Inside a robot's mast, a screw driven by a motor raises the camera head. This part ties the motor to the lower ends of the two guide rods, which hang from the mast's top.

Datum: the mast's axis, x forward, y left.
- Mast: rectangular tube, 72 × 112 inside with 6 mm corners, up to 0.5 mm tighter a side as extruded. The part must centre the rods in it but still slide in from above.
- Rods: 12 mm, at y = ±42, with M6 threads in their ends.
- Motor: hangs 18 mm below on spacers, four M3 threads on a 31 mm square. Its 8 mm screw passes up the middle.
- Cable tube, 12 mm, 385 long, to be bonded in upright at x = -19.5. The head's carriage slides along it with 1 mm of room all round.
- Limit switch: one M3 screw at (20, 46), from above.
- Switch leads pass at x = 33, y = 21 to 27.
- Load: 300 N along the axis.
- 100 a year.

Everything here meets at one level, so a single flat plate will do. Its edge does the centring: 70.6 × 110.6 mm leaves 0.7 a side in the nominal tube and still enters the tightest one. The 8 mm corners clear the tube's inner radii.

Strength hardly matters. As a beam between the rods, 300 × 84 / 4 = 6,300 N mm on the 48 mm of width left between the holes gives 12 MPa. The 8 mm thickness serves the joints instead: it gives the cable tube 8 mm of bond, and the switch's screw a full thread. The hole alone doesn't set the tube upright: its 0.2 mm of play over 8 mm lets the top, 377 mm above the plate, lean by 9 mm, and the carriage has room for 1. A jig must hold the top within 0.5 mm of its place while the adhesive sets.

It is 6061 plate, laser-cut, with the small holes drilled afterwards. The screw gets a 10 mm hole and never touches. A 16 mm wide notch in the front edge lets the switch leads past, so they can be laid in from the side with their plugs on.

CAD program (CadQuery, mm):

```python
"""Lift plate."""

import cadquery as cq

CLEAR = {3: 3.4, 4: 4.5, 5: 5.5, 6: 6.6, 8: 9}  # ISO 273 medium
COLUMN = (80, 120)
COLUMN_WALL = 4
COLUMN_PLAY = 0.7  # a side, in the nominal tube
LIFT_T = 8
SLIDE = (70, 110)
ROD_Y = 42
NEMA_HOLES = 31
END_SWITCH_AT = (20, 46)
CABLE_TUBE = (12, 1, 385)
CABLE_TUBE_X = -19.5


def oblong(length, width, r, depth):
    return cq.Workplane("XY").rect(length, width).extrude(depth).edges("|Z").fillet(r)


COLUMN_INSIDE = [size - 2 * (COLUMN_WALL + COLUMN_PLAY) for size in COLUMN]
RODS = [(0, s * ROD_Y) for s in (1, -1)]


def wire_way(depth):
    """A notch in the front edge for the end switches' leads."""
    return oblong(16, 16, 5.5, depth).translate((SLIDE[0] / 2 + 2, 24, 0))


result = (
    oblong(*COLUMN_INSIDE, 8, LIFT_T)  # it centres the rods' lower ends in the column
    .faces(">Z")
    .workplane(origin=(0, 0, LIFT_T))
    .hole(10)
    .rarray(NEMA_HOLES, NEMA_HOLES, 2, 2)
    .hole(CLEAR[3])
    .pushPoints(RODS)
    .hole(CLEAR[6])
    .pushPoints([(CABLE_TUBE_X, 0)])
    .hole(CABLE_TUBE[0] + 0.2)
    .pushPoints([END_SWITCH_AT])
    .hole(3)
    .cut(wire_way(LIFT_T))
)
```
